This part closes the front of a stepper motor, carries its front bearing and bolts it to the machine. Measure back from the mounting face.

- Machine: pilot 38.1 h8, 1.6 high; four clear 5 mm holes on a 47.14 square. M4 screws pull tapped lugs against the flange's back; the lugs reach in to 19.45 from both centrelines.
- Stator: 56.4 square with matching corner flutes, face at 9, bore 34. The rotor starts at 10.5, with an air gap of only 0.06.
- Bearing: 22 outside, from 0.4 to 7.4; only its outer ring may touch. The shaft is 8 there and 6.34 ahead.
- Coil heads: from 4.5 back, between radius 18 and an octagon 25.1 from axis to flats.
- Four M3 tie screws, heads 5.6 × 2.4, at (-15.3, 25) and every 90°; heads below the face.

The belt loads the bearing with 77 N sideways. 10,000 a year, indoors.

The air gap rules this part, so the bearing seat and a 1 mm high spigot for the stator's bore are turned in one holding: 22.007 JS6 and 34 js6, true within 0.021. The mounting face and pilot are turned too. The casting is A380, with 1° draft outside and 2° inside.

Solid metal between seat and spigot would be 6 mm thick and prone to pores, so a ring groove 7.4 deep cores it. The flange is 4.8 thick. Behind it the corners are fluted to 19.2 from the centrelines, which lets the lugs reach its back.

The tie screws' pockets are 2.6 deep and open to the edge. They come just under the coil room, whose floor is also 2.6, so a boss over each keeps 1.4 of metal there. Its top still stays 0.5 clear of the coil heads' room. An 18 mm relief keeps the floor off the bearing's inner ring.

CAD program (build123d, mm):

```python
"""Front cap."""

import math
from build123d import *

FRAME = 56.4
CORNER_D = 64.2  # circle that cuts the corners
NOTCH = 19.2  # from the axis to the flutes that clear the mounting screws
NOTCH_R = 3
TIE_AT = (-15.3, 25)  # one of four tie screws, set like a pinwheel
TIE_HOLE = 3.4
TIE_POCKET, TIE_POCKET_DEEP = 6.4, 2.6
FRONT_L = 9
FLANGE_T, FLANGE_R = 4.8, 3
MOUNT_SQUARE, MOUNT_HOLE = 47.14, 5
PILOT_D, PILOT_H = 38.1, 1.6
FRONT_FLOOR = 2.6
POCKET_WALL = 1.4  # a boss on the floor keeps this round each tie screw's pocket
SHAFT_HOLE = 9
RELIEF_D, RELIEF_DEEP = 18, 0.6  # clears the inner ring
DRAFT_OUT, DRAFT_IN = 1, 2
FACE_STOCK, SEAT_STOCK = 0.6, 0.4  # turned off the castings
ROOM_FLAT, ROOM_DIAGONAL = 26.3, 25.7  # from the axis to the walls of the coil room
SPIGOT_D, SPIGOT_H, SPIGOT_RUN = 34, 1, 0.5  # a light push fit, which centres the cap in the stator's bore
SEAT_D = 22.007  # middle of H6: a 608's outer ring slides, and the magnets' pull has little play to take up
GROOVE_IN, GROOVE_OUT, GROOVE_DEEP = 12.6, 15.7, 8  # cores the bearing boss
CAST_R, LEAD_IN = 0.8, 0.3
FRONT_BEARING_AT = 0.4
ON = (Align.CENTER, Align.CENTER, Align.MIN)
OVER = Rot(180, 0, 0)


def tan(degrees):
    return math.tan(math.radians(degrees))


def turned(point, degrees):
    a = math.radians(degrees)
    return (point[0] * math.cos(a) - point[1] * math.sin(a), point[0] * math.sin(a) + point[1] * math.cos(a))


TIES = [turned(TIE_AT, 90 * k) for k in range(4)]
MOUNTS = [turned((MOUNT_SQUARE / 2, MOUNT_SQUARE / 2), 90 * k) for k in range(4)]


def frame_outline(grow=0):
    """The body's section: a square with cut and fluted corners."""
    flute = 20
    with BuildSketch() as outline:
        Rectangle(FRAME + 2 * grow, FRAME + 2 * grow)
        Circle(CORNER_D / 2 + grow, mode=Mode.INTERSECT)
        with GridLocations(2 * (NOTCH + grow) + flute, 2 * (NOTCH + grow) + flute, 2, 2):
            RectangleRounded(flute, flute, NOTCH_R - grow, mode=Mode.SUBTRACT)
    return outline.sketch


def octagon(flat, diagonal=None, radius=0):
    with BuildSketch() as outline:
        Rectangle(2 * flat, 2 * flat)
        Rectangle(2 * (diagonal or flat), 2 * (diagonal or flat), rotation=45, mode=Mode.INTERSECT)
        if radius:
            fillet(outline.vertices(), radius)
    return outline.sketch


def coil_room(deep):
    """The hollow of a cap round its bearing boss, from its open side at z = 0 to the floor."""
    boss = SPIGOT_D / 2 + SEAT_STOCK + SPIGOT_H * tan(DRAFT_IN)
    with BuildPart() as room:
        extrude(octagon(ROOM_FLAT, ROOM_DIAGONAL, 2), amount=deep, taper=DRAFT_IN)
        Cone(boss, boss + deep * tan(DRAFT_IN), deep, align=ON, mode=Mode.SUBTRACT)
        fillet(room.faces().sort_by(Axis.Z)[-1].edges(), CAST_R)
    return room.part


def boss_cores(seat, below):
    """What the die leaves open in a bearing boss, from its tip at z = 0: a ring groove, the seat, and the (radius, depth) steps below it."""
    lean, groove = tan(DRAFT_IN), GROOVE_DEEP
    radius = SEAT_D / 2 - SEAT_STOCK + 0.1
    steps, at = [(radius, 0), (radius - seat * lean, seat)], seat
    for radius, deep in below:
        steps += [(radius, at), (radius - (deep - at) * lean, deep)]
        at = deep
    with BuildPart() as cores:
        with BuildSketch(Plane.XZ) as section:
            Polygon((GROOVE_IN, 0), (GROOVE_OUT, 0), (GROOVE_OUT - groove * lean, groove), (GROOVE_IN + groove * lean, groove), align=None)
            fillet(section.vertices().group_by(Axis.Y)[-1], CAST_R)
            Polygon((0, 0), *steps, (0, at), align=None)
            fillet(section.vertices().sort_by_distance((*steps[1], 0))[0], CAST_R)
        revolve(axis=Axis.Z)
    return cores.part


def cap_turning(seat_end):
    """What the lathe takes off a cap's stator side, whose face is z = 0: face, spigot and bearing seat."""
    tip, far, spigot, seat = -SPIGOT_H, -SPIGOT_H - 2 * FACE_STOCK, SPIGOT_D / 2, SEAT_D / 2
    with BuildPart() as chips:
        with BuildSketch(Plane.XZ):
            Polygon((0, seat_end), (0, far), (FRAME, far), (FRAME, 0), (GROOVE_OUT + 4, 0), (GROOVE_OUT + 4, SPIGOT_RUN), (spigot, SPIGOT_RUN),
                    (spigot, tip + LEAD_IN), (spigot - LEAD_IN, tip), (seat + LEAD_IN, tip), (seat, tip + LEAD_IN), (seat, seat_end), align=None)
        revolve(axis=Axis.Z)
    return chips.part


def pocket_boss():
    """Stands on the front cap's floor, over a tie screw's pocket; z = 0 is the mounting face."""
    top, radius = TIE_POCKET_DEEP + POCKET_WALL, TIE_POCKET / 2 + POCKET_WALL
    foot = radius + (top - FRONT_FLOOR) * tan(15)
    with BuildPart() as boss:
        with BuildSketch(Plane.XZ) as section:
            Polygon((0, 0), (foot + 1, 0), (foot + 1, FRONT_FLOOR), (foot, FRONT_FLOOR), (radius, top), (0, top), align=None)
            fillet([section.vertices().sort_by_distance((*at, 0))[0] for at in ((foot, FRONT_FLOOR), (radius, top))], CAST_R)
        revolve(axis=Axis.Z)
    return boss.part


def front_room():
    with BuildPart() as room:
        with Locations(Pos(0, 0, FRONT_L + FACE_STOCK) * OVER):
            add(coil_room(FRONT_L + FACE_STOCK - FRONT_FLOOR))
        with Locations(*TIES):
            add(pocket_boss(), mode=Mode.SUBTRACT)
    return room.part


def front_cap_casting():
    """Parted at the front of the stock on its flange; z = 0 is the mounting face."""
    grow = (FRONT_L + FACE_STOCK) * tan(DRAFT_OUT)
    tip = FRONT_L + SPIGOT_H + FACE_STOCK
    with BuildPart() as cap:
        with BuildSketch(Plane.XY.offset(-FACE_STOCK)):
            RectangleRounded(FRAME + 2 * grow, FRAME + 2 * grow, FLANGE_R)
        extrude(amount=FLANGE_T + FACE_STOCK, taper=DRAFT_OUT)
        extrude(Pos(0, 0, -FACE_STOCK) * frame_outline(grow), amount=FRONT_L + 2 * FACE_STOCK, taper=DRAFT_OUT)
        with BuildSketch(Plane.XY.offset(-FACE_STOCK)):
            Circle(PILOT_D / 2 + SEAT_STOCK)
        extrude(amount=PILOT_H - FACE_STOCK, dir=(0, 0, -1), taper=DRAFT_IN)
        add(front_room(), mode=Mode.SUBTRACT)
        with Locations((0, 0, FRONT_L + FACE_STOCK)):
            Cone(SPIGOT_D / 2 + SEAT_STOCK + SPIGOT_H * tan(DRAFT_IN), SPIGOT_D / 2 + SEAT_STOCK, SPIGOT_H, align=ON)
        seat = tip - FRONT_BEARING_AT
        with Locations(Location((0, 0, tip), (180, 0, 0))):
            add(boss_cores(seat - SEAT_STOCK, [(RELIEF_D / 2, seat + RELIEF_DEEP), (SHAFT_HOLE / 2, tip + PILOT_H)]), mode=Mode.SUBTRACT)
    return cap.part


with BuildPart() as cap:
    add(front_cap_casting())
    with Locations(Location((0, 0, FRONT_L), (180, 0, 0))):
        add(cap_turning(FRONT_L - FRONT_BEARING_AT), mode=Mode.SUBTRACT)
    with BuildSketch(Plane.XZ):  # mounting face and pilot
        Polygon((PILOT_D / 2 - LEAD_IN, -PILOT_H), (FRAME, -PILOT_H), (FRAME, 0), (PILOT_D / 2, 0), (PILOT_D / 2, LEAD_IN - PILOT_H), align=None)
    revolve(axis=Axis.Z, mode=Mode.SUBTRACT)
    with Locations(*MOUNTS):
        Cylinder(MOUNT_HOLE / 2, FLANGE_T, align=ON, mode=Mode.SUBTRACT)
    with Locations(*TIES):
        Cylinder(TIE_HOLE / 2, FRONT_L, align=ON, mode=Mode.SUBTRACT)
    with BuildSketch():  # pockets for the tie screws' heads, open to the edge
        with PolarLocations(0, 4):
            with Locations((TIE_AT[0], TIE_AT[1] + TIE_POCKET / 2)):
                SlotCenterToCenter(TIE_POCKET, TIE_POCKET, rotation=90)
    extrude(amount=TIE_POCKET_DEEP, mode=Mode.SUBTRACT)

result = cap.part
```
